Two of these stand in the front corners of a benchtop analyser. Each holds the deck at its height above the base pan, and takes the thread of the foot below.

- Datum: the post's axis, with z=0 at the bench, in mm.
- Pan floor: 1.5 mm steel, top face z=26.5, with a 6.6 hole on the axis.
- A rubber foot's M6 stud comes up through that hole to z=40. The foot is turned to level the instrument, so its load can pass through the thread.
- Deck: 3 mm aluminium, underside z=162, with a 6.6 hole on the axis. It must come off from above.
- Load: the instrument weighs at most 25 kg. Rocking on two feet, that is 25 x 9.81 / 2 = 123 N on one post.
- Room: 17 mm all round the axis.
- Indoors, 15 to 30 °C.
- 300 a year.

The deck's height is set by one length: 162 - 26.5 = 135.5 mm between two square ends. A round bar sawn to length gives that without a mould or a weld. Aluminium 6061-T6 cuts and taps cleanly and needs no coating indoors.

Strength doesn't decide the diameter. On a 16 mm bar with a 6 mm hole, 123 N gives 123 / 173 mm² = 0.7 MPa. The 16 mm leaves 5 mm of metal round each M6 thread, and a ring to stand on round the 6.6 mm holes in pan and deck.

Both ends have the same hole, 22 mm deep, so the post can't be fitted upside down. The foot's stud enters by 13.5 mm, more than twice its diameter, and leaves 8.5 mm beyond its tip for the tap's lead. At the top, a screw from above holds the deck.

The part in build123d (millimetres):

```python
"""Post. Here z=0 is its lower end, on the pan floor, 26.5 above the bench."""

from build123d import *

FOOT_H = 25
SKIN, PLATE = 1.5, 3  # steel covers, aluminium chassis
FLOOR_Z = FOOT_H + SKIN
DECK_Z = 165
UNDER_Z = DECK_Z - PLATE
POST_D = 16
X, Y, Z = Vector(1, 0, 0), Vector(0, 1, 0), Vector(0, 0, 1)
CUT = Mode.SUBTRACT


def at(x, y, z, out=Z, along=None):
    """A place whose z axis points out."""
    return Plane((x, y, z), x_dir=along or (Y if out.X else X), z_dir=out).location


def boss(d, z0, z1, places=(Location(),), mode=Mode.ADD):
    with Locations(*on_each(places, Pos(0, 0, (z0 + z1) / 2))):
        Cylinder(d / 2, z1 - z0, mode=mode)


def on_each(places, shift):
    return [p * shift for p in places]


def bore(d, places, depth=10):
    boss(d, -depth, 0, places, CUT)


length = UNDER_Z - FLOOR_Z
with BuildPart() as post:
    boss(POST_D, 0, length)
    bore(6, [at(0, 0, 0, -Z), at(0, 0, length)], 22)

result = post.part
```
